A low warehouse robot rests on two rockers that swing on one cross axle. This upright piece, one on each side, carries the axle and ties the robot's floor to the shelf that bears its lift. Distances are ahead of the robot's middle; heights are from the ground.

- Axle: Ø35, 250 mm ahead, 100 mm high. It loads each side with up to 11 kN.
- Floor plate: top at 36.35 mm.
- Shelf: underside at 173.3 mm, from 218 to 347 mm ahead.
- Two cross members meet the inner face, at 224 and 338 mm ahead.
- A tie plate lies on the inner face, held by two M10 screws 64 and 120 mm ahead, 185 mm high. It brings 1.4 kN of shear.
- A Ø90 reducer on the middle, 100 mm high, crosses this piece's plane. It moves up and down by 10 mm and is put in from above.
- The axle must fit without machining after the frame is joined.
- -25 to 45 °C; 100 a year.

Everything lies in one plane, so the rail is a flat laser-cut plate of 6.35 mm S355, welded in.

The axle's seat is bored to 35.25 mm in the flat plate. Both rails are welded on a mandrel through their seats, and the 0.25 mm of play takes up what is left. The cross member at 224 mm is 4.76 mm thick and ends 3.9 mm from the seat's edge, where a bead would foul the axle. On that face the bead is left out from 75 to 125 mm high; the member's other face is welded over its full height. At 11 kN the seat bears 11,000 / (35 × 6.35) = 50 MPa.

The rail starts 48 mm ahead of the middle, 3 mm clear of the reducer, and is open above it. Its top edge runs under the shelf at 173.3 mm and steps up to 205 mm for the tie's two Ø11 holes.

Two 40 mm tabs enter the floor and one enters the shelf, so the plates place each other for welding. Two Ø9 holes take the welding jig. There is also a Ø72 window 140 mm ahead.

The part in CadQuery (millimetres):

```python
"""Front rail, lying flat: x runs rearward from the robot's middle, so distances ahead are negative, and y is the height above the ground."""

import cadquery as cq

CLEARANCE = 30
PLATE_6 = 6.35
PLATE_13 = 12.7
TAB = 4
CLEAR = {3: 3.4, 4: 4.5, 5: 5.5, 6: 6.6, 8: 9, 10: 11, 12: 13.5}
FLOOR_TOP = CLEARANCE + PLATE_6
JACK_X = 293
AXLE_Z = 100
PIVOT_X = -250
PIVOT_D = 35
PIVOT_SEAT_PLAY = 0.25
RAIL_FRONT = -420
RAIL_HUMP = (130, 205)
RAIL_GATE = 48
RAIL_WINDOWS = (140, 285)
RAIL_WINDOW_Z = 105
RAIL_WINDOW_D = 72
RAIL_TABS = (-300, -130, 130, 400)
TAB_L = 40
SHELF_TOP = 186
SHELF_X1 = 347
SHELF_Z = SHELF_TOP - PLATE_13
TIE_Z = 185
TIE_SCREWS = [(x, 0) for x in (-120, -64, 64, 120)]
RAIL_JIG_HOLES = [(-330, 140), (-90, 60)]


def holes(plate, points, d):
    return plate.faces(">Z").workplane(origin=(0, 0, 0)).pushPoints(points).hole(d)


def tabs(xs, length, z, depth=TAB):
    return cq.Workplane("XY").pushPoints([(x, z) for x in xs]).rect(length, 2 * depth).extrude(PLATE_6)


def rail(side, far_end, windows):
    """A rail from the gate that the drive drops into, toward the front (-1) or the rear (1). A tie bridges the gate."""
    hump_x, hump_z = RAIL_HUMP
    edge = [(RAIL_GATE, FLOOR_TOP), *far_end, (SHELF_X1, SHELF_Z), (hump_x + 30, SHELF_Z), (hump_x, hump_z), (RAIL_GATE, hump_z)]
    plate = (
        cq.Workplane("XY")
        .polyline([(side * x, z) for x, z in edge])
        .close()
        .extrude(PLATE_6)
        .union(tabs([x for x in RAIL_TABS if side * x > 0], TAB_L, FLOOR_TOP))
        .union(tabs([side * JACK_X], TAB_L, SHELF_Z))  # places the shelf, and so sets the length of the lift's chain, which runs on to a rear shelf
    )
    plate = holes(plate, [(side * x, RAIL_WINDOW_Z) for x in windows], RAIL_WINDOW_D)
    return holes(plate, [(x, TIE_Z) for x, _ in TIE_SCREWS if side * x > 0], CLEAR[10])


plate = rail(-1, [(-RAIL_FRONT, FLOOR_TOP), (-RAIL_FRONT, 70)], RAIL_WINDOWS[:1])
plate = holes(plate, [(PIVOT_X, AXLE_Z)], PIVOT_D + PIVOT_SEAT_PLAY)
plate = holes(plate, RAIL_JIG_HOLES, CLEAR[8])

result = plate
```
